Turning column of a robot; 1,500 a year. Datum: turning axis and mounting face; x forward, y sideways, z up.

- Below: reducer face at z 345, 420 pilot, 24 M12 on 456. Peak 12 kN m.
- Inside: a gear of 293 mm diameter at z 368 to 392, and a 100 mm cable tube on the axis.
- Upright motor: flange at z 464, x -165; 180 pilot, four M12 on 215.
- Shoulder axis: x 350, z 645. Reducer face at y -30, 290 diameter, 16 M16 on 250. A like motor's flange is at y 8, on the other side.
- Balancing cylinder: 35 mm pin at x -425, z 600, its ball, 40 mm wide, seated at y -248, so the pull runs at y -268. Pull 38 kN.
- The arm's stop buffers swing 225 mm from the shoulder axis, at y -70, and press with 76 kN at each end of travel.
- Dowels: two of 8 mm on the lower reducer's 456 circle, two of 16 mm on the shoulder reducer's 250 circle.
- A mastering gauge, M10x1, 225 mm from the shoulder axis; three harness clamps, M8.
- Oil inside; dust and water outside.

Two reducers, two motors, a cylinder and two stops must keep their places to each other. One ductile iron sand casting holds them all, and a core forms the oil-tight gear chamber. Another core shapes the 34 mm gap between the wing and the upright motor's seat, which neither half of the mould can draw. It is cast on its side, with 2° of draft on the main flanks, and milled from four sides.

At the shoulder a 38 mm wall separates reducer and motor. The M16 screws pass through it from the motor's cup, so they are tightened before the motor goes in. A pocket lightens the cheek round the cup.

The cylinder pulls well outside the body. A wing reaches back to its pin, 40 mm thick and 162 mm high near the boss. There the pull acts 104 mm off the wing's middle: 38 kN x 104 / (162 x 40² / 6) = 91 MPa, which ductile iron bears.

Two cast horns meet the arm's buffers. Seats for motors and reducers are recessed, so the parts centre themselves and the gears keep their distance.

The model, in CadQuery:

```python
"""Column."""

import math
import cadquery as cq


class Sizes:
    """Sizes by name."""

    def __init__(self, **sizes):
        for name, size in sizes.items():
            setattr(self, name, size)


class Bolts:
    def __init__(self, m, circle, angles):
        self.m, self.circle, self.angles = m, circle, angles


SHOULDER_X, SHOULDER_Z = 350, 645  # A2 from A1 and from the mounting face
RANGE = {"A2": (-140, -5)}
OVERRUN = 1.5  # from the end of the range of A2 or A3 to its buffer
MASTERING = {"A2": -120}  # where each gauge stands over its notch
STOCK = 3  # machining stock on castings
DRAFT = 2  # on the flanks of castings
LEAD = 0.5  # lead-in chamfer
MILLED = 0.03  # on a large milled seat, the middle of H7: these seats set the centres of the gears
PITCH = {8: 1.25, 12: 1.75}
CLEAR = {16: 17.5}


def around(count, first=0.0):
    return tuple(first + 360 * k / count for k in range(count))


def grouped(count, first, *offsets):
    return tuple(a + o for a in around(count, first) for o in offsets)


REDUCER = {
    "A1": Sizes(pilot=420, flange=(40, 120), spigot=12, case=Bolts(12, 456, around(24, 7.5))),
    "A2": Sizes(out=290, bore=60, carrier=Bolts(16, 250, grouped(4, 0, -21, -7, 7, 21)), dowels=Bolts(16, 250, (34, 236)), sunk=18),
}
MAIN_MOTOR = Sizes(size=192, pilot=180, bolts=Bolts(12, 215, around(4, 45)))
MOTOR_SPIGOT = 4
SEAL_50 = Sizes(bore=50, od=72, w=8)
SEAL_100 = Sizes(bore=100, od=120, w=12)
PLUG = Sizes(m=16, pitch=1.5, length=10, head=21)  # DIN 908 oil plug
FLUSH_PLUG = Sizes(m=12, pitch=1.5, length=10)  # DIN 906 oil plug
FACE_RINGS = {"A2": Sizes(bore=70, cord=3)}  # under each carrier
FACE_GROOVE = {3: (4, 2.3)}  # width and depth for a cord: 23 to 25 % squeeze
CARTRIDGE = Sizes(m=10, pitch=1, stud=8)  # mastering gauge
BASE = Sizes(top=225)
A1_GAUGE = Sizes(angle=60)  # angle: on the column
CASE_DOWELS = Bolts(8, REDUCER["A1"].case.circle, (A1_GAUGE.angle, 225))  # clock the A1 reducer's case, which carries the gauge, on the column
FOOT_Z = BASE.top + REDUCER["A1"].flange[1]
COLUMN = Sizes(foot=242, top=440, roof=404, face=-30, rim=5, floor=8, cheek=(-20, 122), cup=174, seat=160, barrel=205, motor_z=464)
COLUMN_POCKET = ((141, 463, 20), (226, 461, 18), (SHOULDER_X, SHOULDER_Z, -202), (146, 556, 11))  # lightens the cheek, and leaves its lower rim solid: x, z, radius
A1_PINION, A1_WHEEL = Sizes(module=2.5, teeth=17), Sizes(module=2.5, teeth=115)
A1_MOTOR_X = -A1_PINION.module * (A1_PINION.teeth + A1_WHEEL.teeth) / 2
WING = ((-440, -194, -150, 562, 640), (-350, -184, -144, 492, 654), (-260, -174, -138, 432, 664), (-160, -170, -134, 392, 678),
        (-50, -160, -124, 384, 696), (45, -92, -52, 384, 722), (130, -40, 2, 384, 762), (220, -14, 30, 420, 790))
PIVOT = Sizes(x=-425, z=600, face=-248, boss=50, d=35, depth=70)
WING_PAD = Sizes(edge=((-342, 481, 42), (-384, 516, -8), (-391, 491, 16), (-372, 446, -26), (-327, 449, 16), (-301, 450, -8)), y=(-150, -194))  # edge: x, z, radius
STOP_R = 225  # radius about A2 on which the buffers meet the horns
HORN = ((210, 57.5, 10), (240, 57.5, 10), (196, 118, 20))  # out from A2, across from the middle of the link arm's lug at the stop, radius
HORN_Y, HORN_BACK = -87, 40
STOP_LUG = Sizes(angle=-155)  # angle from +x toward +z
PIN_SCREW = Sizes(m=12, tapped=22)  # through each pin of the counterbalance: it clamps the rod end's ball on the casting


def on_x(x, y=0, z=0, way=1):
    """A frame whose z runs along x."""
    return cq.Location(cq.Plane((x, y, z), (0, 1, 0), (way, 0, 0)))


def on_y(y, x=0, z=0, way=1):
    """A frame whose z runs along y; with way -1 its x and y are the link's x and z."""
    return cq.Location(cq.Plane((x, y, z), (1, 0, 0), (0, way, 0)))


def on_z(z, x=0, y=0, way=1):
    return cq.Location(cq.Plane((x, y, z), (1, 0, 0), (0, 0, way)))


def shift(x, y, z=0):
    return cq.Location(cq.Vector(x, y, z))


def spin(angle):
    """A turn about z."""
    return cq.Location(cq.Vector(0, 0, 0), cq.Vector(0, 0, 1), angle)


def polar(r, angle, x=0, y=0):
    return x + r * math.cos(math.radians(angle)), y + r * math.sin(math.radians(angle))


def circle_of(frame, bolts):
    return [frame * shift(*polar(bolts.circle / 2, a)) for a in bolts.angles]


def outline(corners):
    """A wire through corners (x, y) or (x, y, radius)."""
    ends, edges = [], []
    for k, corner in enumerate(corners):
        p = cq.Vector(*corner[:2])
        if len(corner) == 2:
            ends.append((p, None, p))
            continue
        u, v = ((cq.Vector(*corners[i % len(corners)][:2]) - p).normalized() for i in (k - 1, k + 1))
        half = math.acos(u.dot(v)) / 2
        run = corner[2] / math.tan(half)
        ends.append((p + u * run, p + (u + v).normalized() * (corner[2] * (1 / math.sin(half) - 1)), p + v * run))
    for (a, mid, b), following in zip(ends, ends[1:] + ends[:1]):
        if mid is not None:
            edges.append(cq.Edge.makeThreePointArc(a, mid, b))
        if (following[0] - b).Length > 1e-6:
            edges.append(cq.Edge.makeLine(b, following[0]))
    return cq.Wire.assembleEdges(edges)


def belt(circles, grow=0.0):
    """A wire that runs anticlockwise round circles (x, y, radius), as a belt does; a negative radius is a hollow."""
    rounds = [(x, y, r + grow) for x, y, r in circles]
    normals = [math.degrees(math.atan2(v - y, u - x) - math.acos((r - s) / math.hypot(u - x, v - y)))
               for (x, y, r), (u, v, s) in zip(rounds, rounds[1:] + rounds[:1])]
    edges = []
    for k, (x, y, r) in enumerate(rounds):
        before, after, (u, v, s) = normals[k - 1], normals[k], rounds[(k + 1) % len(rounds)]
        turn = (after - before) % math.copysign(360, r)
        start, mid, end = (cq.Vector(*polar(r, a, x, y)) for a in (before, before + turn / 2, after))
        edges.append(cq.Edge.makeThreePointArc(start, mid, end))
        edges.append(cq.Edge.makeLine(end, cq.Vector(*polar(s, after, u, v))))
    return cq.Wire.assembleEdges(edges)


def corners(x0, x1, y0, y1, r):
    """The four circles of a rounded rectangle."""
    return ((x0 + r, y0 + r, r), (x1 - r, y0 + r, r), (x1 - r, y1 - r, r), (x0 + r, y1 - r, r))


def pad(circles, high, edge=0, draft=DRAFT):
    """A drafted boss on z = 0 with a rounded top edge."""
    top = belt(circles, -abs(high) * math.tan(math.radians(draft))).moved(shift(0, 0, high))
    boss = cq.Solid.makeLoft([belt(circles), top], True)
    return cq.Workplane(obj=boss).edges(">Z" if high > 0 else "<Z").fillet(edge).val() if edge else boss


def slab(circles, below, above, edge=0, draft=DRAFT):
    """Two drafted bosses back to back, parted on z = 0."""
    return pad(circles, above, edge, draft).fuse(pad(circles, -below, edge, draft)).clean()


def turned(profile):
    """A solid of revolution about z through (radius, z) or (radius, z, corner radius)."""
    section = cq.Face.makeFromWires(outline(profile).moved(on_y(0, way=-1)))
    return cq.Solid.revolve(section, 360, cq.Vector(0, 0, 0), cq.Vector(0, 0, 1))


def rod(d, z0, z1):
    return cq.Solid.makeCylinder(d / 2, abs(z1 - z0), cq.Vector(0, 0, min(z0, z1)))


def blend(body, shape, radius):
    """Adds a shape to the body, with a fillet where they meet."""
    joined = body.union(shape)
    seams = cq.Compound.makeCompound(joined.val().Edges()).cut(*body.val().Edges(), *shape.Edges())
    return joined.newObject(seams.Edges()).fillet(radius)


class Cut:
    def __init__(self, kind, at, d, depth=0, above=0, pitch=0):
        self.kind, self.at, self.d = kind, at, d
        self.depth, self.above, self.pitch = depth, above, pitch


SEATS, HOLES = ("face", "bore", "groove"), ("spot", "drill", "ream", "pin", "tap")


def faced(at, d, above=4 * STOCK):
    return [Cut("face", at, d, 0, above)]


def bored(at, d, depth, above=0):
    return [Cut("bore", at, d, depth, above)]


def recessed(at, pilot, depth):
    return bored(at, pilot + MILLED, depth)


def grooved(at, o_ring):
    """The groove of an O-ring in a face: d is its mean diameter, and pitch its width."""
    wide, deep = FACE_GROOVE[o_ring.cord]
    return [Cut("groove", at, o_ring.bore + o_ring.cord, deep, 0, wide)]


def drilled(places, d, depth):
    return [Cut("drill", at, d, depth) for at in places]


def reamed(places, d, depth):
    return [Cut("ream", at, d, depth) for at in places]


def pinned(places, d, depth):
    """Blind holes for pins, reamed right down to the drill's point."""
    return [Cut("pin", at, d, depth) for at in places]


def spotfaced(places, d, above=4 * STOCK):
    return [Cut("spot", at, d, 0, above) for at in places]


def tapped(places, m, depth, pitch=0):
    return [Cut("tap", at, m, depth, 0, pitch or PITCH[m]) for at in places]


def gauge_hole(seat, wall):
    return [*tapped([seat], CARTRIDGE.m, CARTRIDGE.stud + 2, CARTRIDGE.pitch), *drilled([seat], CARTRIDGE.m - CARTRIDGE.pitch, wall + 2)]


def pilot_hole(cut):
    """Diameter and full depth of the drilled hole under a feature."""
    if cut.kind == "tap":
        return round(cut.d - cut.pitch + 0.01, 1), cut.depth + 2 * cut.pitch
    return (round(cut.d - 0.3, 1), cut.depth + 1) if cut.kind == "ream" else (cut.d, cut.depth)


def cutter(cut):
    """The metal that a feature takes away."""
    r = cut.d / 2
    if cut.kind in ("face", "spot"):
        return rod(cut.d, 0, cut.above).moved(cut.at)
    if cut.kind == "groove":
        return rod(cut.d + cut.pitch, -cut.depth, 0).cut(rod(cut.d - cut.pitch, -cut.depth, 0)).moved(cut.at)
    if cut.kind == "bore":
        mouth = [(r, cut.above), (0, cut.above)] if cut.above else [(r, -LEAD), (r + LEAD, 0), (0, 0)]
        return turned([(0, -cut.depth), (r, -cut.depth), *mouth]).moved(cut.at)
    d, depth = pilot_hole(cut)
    step = [] if cut.kind in ("drill", "pin") else [(d / 2, -cut.depth), (r, -cut.depth)]
    point_length = d / 2 / math.tan(math.radians(118 / 2)) if cut.kind == "pin" else 0
    return turned([(0, -depth - point_length), (d / 2, -depth), *step, (r, 0), (0, 0)]).moved(cut.at)


def machine_link(casting, cuts):
    link = casting.val()
    for kinds in (SEATS, HOLES):
        link = link.cut(*[cutter(cut) for cut in cuts if cut.kind in kinds])
    return cq.Workplane(obj=link)


A2_SEAT = on_y(COLUMN.face, SHOULDER_X, SHOULDER_Z, -1)
A1_MOTOR_SEAT = on_z(COLUMN.motor_z, A1_MOTOR_X)
A2_MOTOR_SEAT = on_y(COLUMN.floor, SHOULDER_X, SHOULDER_Z)
A2_CARRIER_SCREWS = circle_of(A2_MOTOR_SEAT, REDUCER["A2"].carrier)
PIVOT_SEAT = on_y(PIVOT.face, PIVOT.x, PIVOT.z, -1)
TUBE_SEAT = on_z(COLUMN.roof, way=-1)
COLUMN_PLUGS = [on_z(COLUMN.top - 10, *polar(180, 76))]
COLUMN_VENT = on_z(COLUMN.top - 9, *polar(180, -80))  # lets the air out while A1 is filled
COLUMN_CLAMPS = [on_z(COLUMN.top - 11, *polar(196, 112)), on_y(11 - COLUMN.foot, 59, FOOT_Z + 18, -1) * spin(18), spin(-60) * on_y(-COLUMN.foot, 0, FOOT_Z + 18, -1) * spin(-22)]
A2_GAUGE_ANGLE = STOP_LUG.angle - MASTERING["A2"]
A2_GAUGE_SEAT = on_y(0, *polar(STOP_R, A2_GAUGE_ANGLE, SHOULDER_X, SHOULDER_Z))


def horn(end, way):
    """The outline of the horn that stops A2 past one end of its range; way 1: it lies anticlockwise of the lug."""
    turn = STOP_LUG.angle - end + way * OVERRUN
    return [(*polar(math.hypot(u, v), turn + way * math.degrees(math.atan2(v, u)), SHOULDER_X, SHOULDER_Z), r) for u, v, r in HORN][::way]


def column_body():
    c, (near, far) = COLUMN, COLUMN.cheek
    horns = [horn(end, way) for end, way in zip(RANGE["A2"], (1, -1))]
    cheek = ((SHOULDER_X, SHOULDER_Z, c.barrel), (125, 410, 40), (170, 440, 82))
    boss, half = -c.face + c.rim + STOCK, MAIN_MOTOR.size / 2 + 4
    upright, shoulder = on_y(0, way=-1), on_y(0, SHOULDER_X, SHOULDER_Z, -1)

    foot = turned([(0, FOOT_Z - STOCK), (c.foot, FOOT_Z - STOCK), (c.foot, c.top - 12, 42), (0, c.top + 4)])
    body = cq.Workplane(obj=foot.moved(spin(180)))
    body = blend(body, slab(cheek, far, -near, 14).moved(upright), 8)
    body = body.union(turned([(0, 0), (c.seat + 4, 0), (c.seat, boss), (0, boss)]).moved(shoulder))
    body = body.union(cq.Solid.makeLoft([outline([(y0, z0, 17), (y1, z0, 17), (y1, z1, 17), (y0, z1, 17)]).moved(on_x(x)) for x, y0, y1, z0, z1 in WING]))
    pivot = turned([(0, -106), (PIVOT.boss + 2, -106, 8), (PIVOT.boss, -42, 10), (36, -32, 8), (33, STOCK), (0, STOCK)])
    body = blend(body, pivot.moved(PIVOT_SEAT), 10)
    body = body.union(pad(WING_PAD.edge, WING_PAD.y[0] - WING_PAD.y[1], 3).moved(on_y(WING_PAD.y[0], way=-1)))
    motor_block = slab(corners(A1_MOTOR_X - half, A1_MOTOR_X + half, c.roof + 12, c.motor_z + 2 * STOCK, 12), half, half, 6, 1.5)
    body = blend(body, motor_block.moved(upright), 6)
    body = body.union(slab(((SHOULDER_X, SHOULDER_Z, c.barrel - 30), *((x, z, r + 3) for x, z, r in horns[0][1:])), HORN_BACK, 14, 2).moved(upright))
    for edge in horns:
        body = body.union(pad(edge, -HORN_Y, 4).moved(upright))
    body = body.union(pad(((c.barrel - 30, 0, 34), (STOP_R, 0, 16)), 16, 3).moved(shoulder * spin(A2_GAUGE_ANGLE)))
    body = body.cut(turned([(0, STOCK), (c.cup, STOCK, 10), (c.cup + 6, far), (0, far)]).moved(A2_MOTOR_SEAT))
    return body.cut(pad(COLUMN_POCKET, far - 6, 6).moved(on_y(far + 1, way=-1)))


def column_room():
    """The A1 gear chamber, with the ways for the cable tube and the pinion."""
    r = REDUCER["A1"].pilot / 2 - STOCK
    return (
        cq.Workplane(obj=turned([(0, FOOT_Z - 60), (r, FOOT_Z - 50), (r, COLUMN.roof, 12), (0, COLUMN.roof)]))
        .union(pad(corners(-58, 58, -74, 74, 50), 56, 8).moved(shift(A1_MOTOR_X + 6, 0, COLUMN.roof - 30)))
        .union(rod(SEAL_100.bore + 8, FOOT_Z, COLUMN.motor_z + 50))
        .union(rod(SEAL_50.bore + 10, FOOT_Z, COLUMN.motor_z + 50).moved(shift(A1_MOTOR_X, 0)))
    )


def pivot_core():
    return rod(PIVOT.d - 2 * STOCK, STOCK - PIVOT.depth, 40).moved(PIVOT_SEAT)


def column_casting():
    return column_body().cut(column_room()).cut(pivot_core())


def motor_seat(at, motor, depth):
    return [*recessed(at, motor.pilot, MOTOR_SPIGOT + 1), *tapped(circle_of(at, motor.bolts), motor.bolts.m, depth)]


def plug_seats(places, wall):
    return [*spotfaced(places, PLUG.head + 3, 16), *tapped(places, PLUG.m, PLUG.length + 3, PLUG.pitch), *drilled(places, 10, wall)]


def clamp_seats(places):
    return [*spotfaced(places, 22, 16), *tapped(places, 8, 12)]


def pin_thread(seat, pin):
    """For the screw through a pin of the counterbalance; seat is the face that the ball is clamped on."""
    return tapped([seat * shift(0, 0, -pin.depth)], PIN_SCREW.m, PIN_SCREW.tapped)


def flush_plugs(places, wall):
    return [*tapped([at * shift(0, 0, 2) for at in places], FLUSH_PLUG.m, FLUSH_PLUG.length + 6, FLUSH_PLUG.pitch), *drilled(places, 8, wall)]


SEAL_STEP = shift(0, 0, -MOTOR_SPIGOT - 1)
COLUMN_FLAT = (
    cq.Workplane("XY", origin=(A1_MOTOR_X, 0, COLUMN.motor_z))
    .rect(MAIN_MOTOR.size + 10, MAIN_MOTOR.size + 10)
    .extrude(4 * STOCK)
)
COLUMN_CUTS = [
    *faced(on_z(FOOT_Z, way=-1), 2 * COLUMN.foot + 4), *recessed(on_z(FOOT_Z, way=-1), REDUCER["A1"].pilot, REDUCER["A1"].spigot + 2),
    *tapped(circle_of(on_z(FOOT_Z, way=-1), REDUCER["A1"].case), 12, 24), *reamed([at * on_z(0, way=-1) for at in circle_of(on_z(FOOT_Z), CASE_DOWELS)], CASE_DOWELS.m, 11),
    *motor_seat(A1_MOTOR_SEAT, MAIN_MOTOR, 23), *bored(A1_MOTOR_SEAT * SEAL_STEP, SEAL_50.od, SEAL_50.w + 2),
    *bored(TUBE_SEAT, SEAL_100.od, SEAL_100.w),
    *faced(A2_SEAT * shift(0, 0, COLUMN.rim), 2 * COLUMN.seat + 36), *recessed(A2_SEAT * shift(0, 0, COLUMN.rim), REDUCER["A2"].out, COLUMN.rim), *grooved(A2_SEAT, FACE_RINGS["A2"]),
    *faced(PIVOT_SEAT, 80), *bored(PIVOT_SEAT, PIVOT.d, PIVOT.depth),
    *faced(A2_MOTOR_SEAT, 2 * COLUMN.seat - 20), *motor_seat(A2_MOTOR_SEAT, MAIN_MOTOR, 23), *bored(A2_MOTOR_SEAT * SEAL_STEP, SEAL_50.od, SEAL_50.w + 2),
    *bored(A2_MOTOR_SEAT * SEAL_STEP, REDUCER["A2"].bore, COLUMN.floor - COLUMN.face, 1), *drilled(A2_CARRIER_SCREWS, CLEAR[16], COLUMN.floor - COLUMN.face + 2),
    *plug_seats(COLUMN_PLUGS, 36), *clamp_seats(COLUMN_CLAMPS[:2]),
    *pinned(circle_of(A2_SEAT, REDUCER["A2"].dowels), REDUCER["A2"].dowels.m, REDUCER["A2"].sunk + 1),
]
COLUMN_JIG = [*pin_thread(PIVOT_SEAT, PIVOT), *gauge_hole(A2_GAUGE_SEAT, 16), *flush_plugs([COLUMN_VENT], 32), *tapped(COLUMN_CLAMPS[2:], 8, 12)]

column = column_casting().cut(COLUMN_FLAT)

result = machine_link(column, COLUMN_CUTS + COLUMN_JIG)
```
